A servo motor stands on a gearbox at the side of a robot's elbow, among welding spatter and swinging cables. It needs a cover in the robot's yellow.
Sizes are from a datum point on the joint face, x along the face, y across it:
- The joint face reaches from x = -83 to 92 and y = ±50 mm.
- The gearbox fills x = -75 to 62, y = ±45, up to 45 mm high. Its upright corners are rounded, R 35 at x = -75 and R 16 at x = 62.
- The motor, 60 mm square at x = 19, stands on it; from 127 mm up it is 50 mm square, and it ends 145 mm above the face. Its plugs reach x = 75 within y = ±11, and x = 73.5 from there to y = -26. Both leads come up through a 12 mm hole in the slope of the casting's rib at x = -72, y = -37, and pass beside the motor to the plugs.
- A casting rib crosses the rim at the corner x = -83, y = -50. It starts at y = -9, is 10.5 mm high at x = -83 and slopes down to the face at x = -65.
- It must not keep burning after a spatter hit, and must come off with one tool, from outside.
- 100 a year for several years; the tool may cost 25,000 euros.

I mould it in ABS V0: the material puts itself out, the colour goes right through, and one simple tool should fit the budget.

The shell has 3 mm walls and is 153 mm high, which leaves 5 mm over most of the motor's tail. On the side away from the plugs there are only the low gearbox and the leads, so the roof slopes from 153 down to 95 mm there. The sides draw in by about a degree or more for the mould, and their edges are rounded.

Three M4 screws hold it. Each sits at the foot of a flute that runs up the side and is open outwards. The head lies on a 4 mm floor, a long key reaches it from outside, and the flute comes out of the mould in the same direction as the shell, without slides.

A notch in the rim clears the casting's rib. There is no gasket: the cover stops spatter and knocks, not fine dust.

CAD program (build123d, mm):

```python
"""J4 motor cover."""

import math
from dataclasses import dataclass, replace
from functools import cache
from build123d import *

ADD, CUT, KEEP = Mode.ADD, Mode.SUBTRACT, Mode.INTERSECT
FLAT, ACROSS, AHEAD = Plane.XY, Plane.YZ, Plane.XZ  # normals: up, to the robot's left, forward


def polar(r, angle, centre=(0, 0)):
    return centre[0] + r * math.cos(math.radians(angle)), centre[1] + r * math.sin(math.radians(angle))


def ring_of(circle, count, first=0):
    return [polar(circle / 2, first + 360 * k / count) for k in range(count)]


def oblong(x0, x1, y0, y1, corner=0):
    return [(x0, y0, corner), (x1, y0, corner), (x1, y1, corner), (x0, y1, corner)]


def on(at, z=0, spot=(0, 0), turn=0, flip=False):
    """The plane z above a spot of another, turned about its normal; flipped, it looks back."""
    return Plane(at.location * Pos(*spot, z) * Rot(0, 0, turn) * Rot(180 * flip, 0, 0))


def corners(points):
    """Start, middle and end of each corner (x, y, size) of an outline: a size over 0 is a radius, one under 0 a chamfer."""
    for k, (x, y, *size) in enumerate(points):
        here, size = Vector(x, y), size[0] if size else 0
        back, ahead = ((Vector(*points[i % len(points)][:2]) - here).normalized() for i in (k - 1, k + 1))
        half = math.radians(back.get_angle(ahead)) / 2
        leg = size / math.tan(half) if size > 0 else -size
        middle = here + (back + ahead).normalized() * (size / math.sin(half) - size) if size > 0 else None
        yield here + back * leg, middle, here + ahead * leg


def outline(at, points):
    turns = list(corners(points))
    with BuildSketch(at) as sketch:
        with BuildLine():
            for (start, middle, end), (onward, _, _) in zip(turns, turns[1:] + turns[:1]):
                if middle is not None:
                    ThreePointArc(start, middle, end)
                elif (end - start).length > 1e-6:
                    Line(start, end)
                if (onward - end).length > 1e-6:
                    Line(end, onward)
        make_face()
    return sketch.sketch


def slab(at, points, z0, z1, mode=ADD, draft=0):
    """Extrudes an outline from z0 to z1."""
    extrude(outline(at.offset(z0), points), abs(z1 - z0), dir=at.z_dir * math.copysign(1, z1 - z0), taper=draft, mode=mode)


def rod(at, d, z0, z1, mode=ADD, spots=((0, 0),)):
    """Extrudes circles from z0 to z1."""
    with BuildSketch(at.offset(min(z0, z1))) as sketch:
        with Locations(*spots):
            Circle(d / 2)
    extrude(sketch.sketch, abs(z1 - z0), dir=at.z_dir, mode=mode)


def spun(at, profile, mode=ADD):
    """Revolves a profile of (radius, z, corner) about a plane's normal."""
    revolve(outline(Plane(at.origin, at.x_dir, -at.y_dir), profile), Axis(at.origin, at.z_dir), mode=mode)


def blend(at, sections, mode=ADD, ruled=True):
    """Lofts through sections of (z, outline)."""
    loft([outline(at.offset(z), points) for z, points in sections], ruled=ruled, mode=mode)


def tap_drill(d):
    return round(d - PITCH[d] + 0.01, 1)


def thread(at, d, z0, z1, male=False, pitch=None):
    return {"male": male, "d": d, "pitch": pitch or PITCH[d], "from": on(at, z0).origin, "to": on(at, z1).origin}


@dataclass(frozen=True)
class Bolts:
    """Screws through a joint face, with their heads a grip above it."""
    at: Plane
    spots: list
    d: float
    length: float
    grip: float
    kind: str = "ISO4762"
    through: float = 0  # the wall, if the thread runs right through it
    passage: float = 0  # the length of the oil way that a plug closes

    @property
    def depth(self):
        return self.through or math.ceil(self.length - self.grip + 2 * PITCH[self.d])

    def seen_from(self, frame):
        return replace(self, at=Plane(frame.location.inverse() * self.at.location))

    def under_seals(self):
        """The same, with the grip up to the seat of a seal washer."""
        return replace(self, grip=self.grip - SEAL_WASHERS[self.d][1])

    def tapped(self):
        rod(self.at, self.d, -self.depth, 0, CUT, self.spots)
        if self.passage:
            rod(self.at, tap_drill(self.d), -self.passage, 0, CUT, self.spots)

    def cleared(self, well=0):
        """Clearance holes, countersunk or with a well for the head."""
        rod(self.at, CLEAR[self.d], 0, self.grip, CUT, self.spots)
        if well:
            rod(self.at, WELL[self.d], self.grip, self.grip + well, CUT, self.spots)
        if self.kind == "ISO10642":
            for spot in self.spots:
                spun(on(self.at, self.grip, spot), [(0, 0), (SUNK * self.d / 2, 0), (0, -SUNK * self.d / 2)], CUT)

    def threads(self):
        return [thread(on(self.at, 0, spot), self.d, 0, -self.depth) for spot in self.spots]

    def fitted(self, link=Pos()):
        return [link * on(self.at, self.grip, spot).location * make_screw(self.kind, self.d, self.length) for spot in self.spots]


PITCH = {3: 0.5, 4: 0.7, 5: 0.8, 6: 1, 8: 1.25, 10: 1.5, 12: 1.75}  # ISO 261
CLEAR = {3: 3.4, 4: 4.5, 5: 5.5, 6: 6.6, 8: 9, 10: 11, 12: 13.5}  # ISO 273
HEAD = {3: (5.5, 2.5), 4: (7, 3), 5: (8.5, 4), 6: (10, 5), 8: (13, 6), 10: (16, 8), 12: (18, 10)}  # ISO 4762: head, socket
WELL = {3: 6.5, 4: 8, 5: 10, 6: 11, 8: 14, 10: 17}
SUNK = 2.24  # ISO 10642: head over thread
DRAFT = 1
SLOPE = math.tan(math.radians(DRAFT))
COVER_WALL = 3
SEAL_WASHERS = {4: (7, 1), 8: (13, 1), 10: (16, 1.5)}  # bonded seals by thread: outside, thickness
ELBOW_RISE = 195
ELBOW_SIDES = (-45, 62)
ELBOW_RIB = 10
SHELF = 72
DRUM_REAR = 137
LEFT_RIB_EDGE = [(-51, -72), (-180, 28), (-176, 88), (-280, 88), (-280, -72)]
J3_COVER_AT = on(ACROSS, ELBOW_SIDES[1])
LOBE_SLOPE, LOBE_SIZE = 30, (109, -83, 92, 100)  # end, lower side, upper side, depth
DRUM_AT = on(AHEAD, DRUM_REAR, (0, ELBOW_RISE))
J4 = on(DRUM_AT, turn=-LOBE_SLOPE)
LOBE_AT = Plane(on(J4, LOBE_SIZE[3] / 2).origin, J4.y_dir, J4.x_dir)
J4_COVER_AT = on(LOBE_AT, LOBE_SIZE[0])
J4_COVER = [(LOBE_SIZE[1], 0), (LOBE_SIZE[2], 0), (LOBE_SIZE[2] - 2.5, 153, 14), (-4, 153, 14), (-78, 95, 14)]
J4_COVER_SCREWS = Bolts(J4_COVER_AT, [(-76, 36), (83, -20), (83, 20)], 4, 12, 4)


def hexagon(across):
    return ring_of(across / math.cos(math.radians(30)), 6)


@cache
def make_screw(kind, d, length):
    if kind == "ISO4026":
        return make_set_screw(d, length)
    r, (head, socket) = d / 2, HEAD[d]
    crown = {"ISO4762": [(r, 0), (head / 2, 0), (head / 2, d, -0.1 * d), (0, d)],
             "ISO7380": [(r, 0), (0.95 * d, 0), (0.95 * d, 0.1 * d), (0.75 * d, 0.38 * d), (0.42 * d, 0.55 * d), (0, 0.55 * d)],
             "ISO10642": [(r, r - SUNK * r), (SUNK * r, 0), (0, 0)]}[kind]
    with BuildPart() as screw:
        spun(FLAT, [(0, -length), (crown[0][0], -length, -min(0.12 * d, 0.6)), *crown])
        slab(FLAT, hexagon(socket if kind == "ISO4762" else 0.62 * d), crown[-1][1] - 0.45 * d, crown[-1][1], CUT)
    return screw.part


def make_set_screw(d, length):
    with BuildPart() as screw:
        spun(FLAT, [(0, -length), (d / 2, -length, -PITCH[d]), (d / 2, 0), (0, 0)])
        slab(FLAT, hexagon(d / 2), -0.4 * d, 0, CUT)
    return screw.part


def cover_form(body, screws, ways, height, wall=COVER_WALL):
    """The outside and the inside of a cover whose screws sit at the foot of drafted flutes, each open one way."""
    def wells(r, start):
        for spot, way in zip(screws.spots, ways):
            blend(on(screws.at, 0, spot, way), [(z, [(-w, -w, w), (20, -w), (20, w), (-w, w, w)]) for z, w in ((start, r), (height, r + height * SLOPE))], CUT)

    skin, room = body(0), body(wall)
    with BuildPart() as outside:
        add(skin)
        rod(screws.at, WELL[screws.d] + 1, 0, screws.grip, spots=screws.spots)
        wells(WELL[screws.d] / 2, screws.grip)
    with BuildPart() as inside:
        add(room)
        wells(WELL[screws.d] / 2 + wall, 0)
        rod(screws.at, CLEAR[screws.d], 0, screws.grip, spots=screws.spots)
    return outside.part, inside.part


def hollowed(outside, inside):
    with BuildPart() as cover:
        add(outside)
        add(inside, mode=CUT)
    return cover.part


def inset(points, by):
    """An anticlockwise outline, drawn in on every side."""
    moved = []
    for k, (x, y, *size) in enumerate(points):
        back, ahead = ((Vector(*points[i % len(points)][:2]) - Vector(x, y)).normalized() for i in (k - 1, k + 1))
        shift = (back + ahead) * (by / ahead.cross(back).Z)
        moved.append((x + shift.X, y + shift.Y, max(size[0] - by, 1) if size and size[0] else 0))
    return moved


def j4_cover_body(wall):
    half, height = LOBE_SIZE[3] / 2 - wall, J4_COVER[2][1]
    with BuildPart() as solid:
        slab(AHEAD, [(x, y * (k > 1), r) for k, (x, y, r) in enumerate(inset(J4_COVER, wall))], -half - 1, half + 1)
        slab(ACROSS, [(-half, 0), (half, 0), (half - height * SLOPE, height), (height * SLOPE - half, height)], -height, height, KEEP)
        sides = solid.faces().sort_by(Axis.Y)
        fillet([edge for face in (sides[0], sides[-1]) for edge in face.edges() if edge.center().Z > 1], 10 - wall)
    return solid.part


def j4_cover_form():
    outside, inside = cover_form(j4_cover_body, J4_COVER_SCREWS.seen_from(J4_COVER_AT), (180, 0, 0), J4_COVER[2][1] + 1)
    with BuildPart() as notched:  # over the left rib
        slab(Plane(J4_COVER_AT.location.inverse() * J3_COVER_AT.location), oblong(LEFT_RIB_EDGE[1][0], -DRUM_REAR + 5, SHELF - 12, SHELF + 20), -ELBOW_RIB, 1)
        add(inside)
    return outside, notched.part


result = hollowed(*j4_cover_form())
```
